- Joins a gripper's bracket to a robot's tool flange.
- Datum: flange centre, x toward its dowel, z away from the flange.
- Flange: recess 31.5 H7, 6 mm deep; M6 threads on a 50 mm circle, of which the four at 45° to x are free; a 6 mm dowel at x = 25 that stands out 31 mm.
- Between: a 5 mm steel plate with a 32 mm centre hole and clearance holes for screws and dowel.
- Bracket: a web 20 mm thick along x, from −50 to 34. Its top edge has M6 threads at x = −23 and 8 and a dowel of 6 mm at −11, standing up 7 mm. The long flange dowel must enter it by 8 mm or more.
- Load: 20 kg, centred 165 mm below the flange and 85 mm to the side, in any attitude.
- Coolant spray; 1,500 a year.

This is a round part with a true pilot, so it is turned from 6061-T6 bar and then drilled. Aluminium saves payload.

The disc is 70 mm across and 15 mm thick, which puts the web 20 mm below the flange and leaves 11 mm of the long dowel in it. One dowel thus lines up flange, adapter and web. The pilot stands 9 mm high: 5 through the plate and 4 into the flange.

Four M6 screws go up into the flange, with heads sunk in the underside. Two more go down into the web, sunk 7 mm so that the plate lies flat; the one at x = 8 is reached through an 11 mm hole in the pilot.

Tipped across its 20 mm width, the web feels 196 × 0.145 = 28 N m. Its two screws then take 28 / (2 × 0.010) = 1.4 kN each, far below an M6's preload.

The part in OpenSCAD (millimetres):

```openscad
/* Tool adapter. The origin is the wrist's centre, on the flange's axis: the flange's face lies at z = -153, and z points from the adapter toward the flange, against the brief's z. */

$fn = 96;
eps = 0.01;

HAND = 153;
FIT = 0.04;
CLEAR = 6.6;     // M6
CAP_HEAD = 10;   // ISO 4762: head
// ISO 9409-1-50-7-M6
TOOL_FLANGE_PCD = 50;
TOOL_FLANGE_RECESS = 31.5;
TOOL_FLANGE_DOWEL = 6;
HOSE_ARM_T = 5;
ADAPTER_D = 70;
ADAPTER_HIGH = 15;
BRACKET_DOWEL = [6, 14];

ADAPTER_TOP = -HAND - HOSE_ARM_T;
WEB_TOP = ADAPTER_TOP - ADAPTER_HIGH;
WEB_SPOTS = [[-23, 0], [8, 0]];
WEB_DOWEL_SPOT = [-11, 0];
top = 4 - HAND;

// A pilot for a seat of that diameter, from its chamfered tip to its shoulder.
function pilot_profile(seat, tip, shoulder, lead = 0.5) =
    let (r = (seat - FIT) / 2)
    [[r - lead, tip], [r, tip - lead], [r, shoulder]];

// A clearance hole down from z = 0; sunk: the depth of its counterbore, which is spot wider than the head.
module clearance(wall, sunk, above = 1, spot = 1) {
    translate([0, 0, -wall - eps])
        cylinder(d = CLEAR, h = wall);
    translate([0, 0, -sunk])
        cylinder(d = CAP_HEAD + spot, h = sunk + above);
}

// A blind hole down from z = 0, with the drill's point under its depth.
module blind_hole(d, depth) {
    rotate_extrude()
        polygon([
            [0, -depth - d / 2 / tan(59)],
            [d / 2, -depth],
            [d / 2, 0.5],
            [0, 0.5]
        ]);
}

module adapter_body() {
    rotate_extrude()
        polygon(concat(
            [[0, top]],
            pilot_profile(TOOL_FLANGE_RECESS, top, ADAPTER_TOP),
            [
                [ADAPTER_D / 2, ADAPTER_TOP],
                [ADAPTER_D / 2, WEB_TOP],
                [0, WEB_TOP]
            ]
        ));
}

difference() {
    adapter_body();

    // screws to the tool flange, their heads in the underside
    for (a = [45 : 90 : 315])
        rotate([0, 0, a])
            translate([TOOL_FLANGE_PCD / 2, 0, WEB_TOP])
                rotate([180, 0, 0])
                    clearance(ADAPTER_HIGH, sunk = 6.5);

    // screws to the web, their heads reached from above, through the pilot
    for (p = WEB_SPOTS)
        translate([p[0], p[1], ADAPTER_TOP])
            clearance(ADAPTER_HIGH, sunk = 7, above = top - ADAPTER_TOP + 1);

    // flange dowel
    translate([TOOL_FLANGE_PCD / 2, 0, WEB_TOP - eps])
        cylinder(d = TOOL_FLANGE_DOWEL, h = ADAPTER_HIGH + 2 * eps);

    // web dowel, with room to spare over it
    translate([WEB_DOWEL_SPOT[0], WEB_DOWEL_SPOT[1], WEB_TOP])
        rotate([180, 0, 0])
            blind_hole(BRACKET_DOWEL[0], BRACKET_DOWEL[1] / 2 + 1.5);
}
```
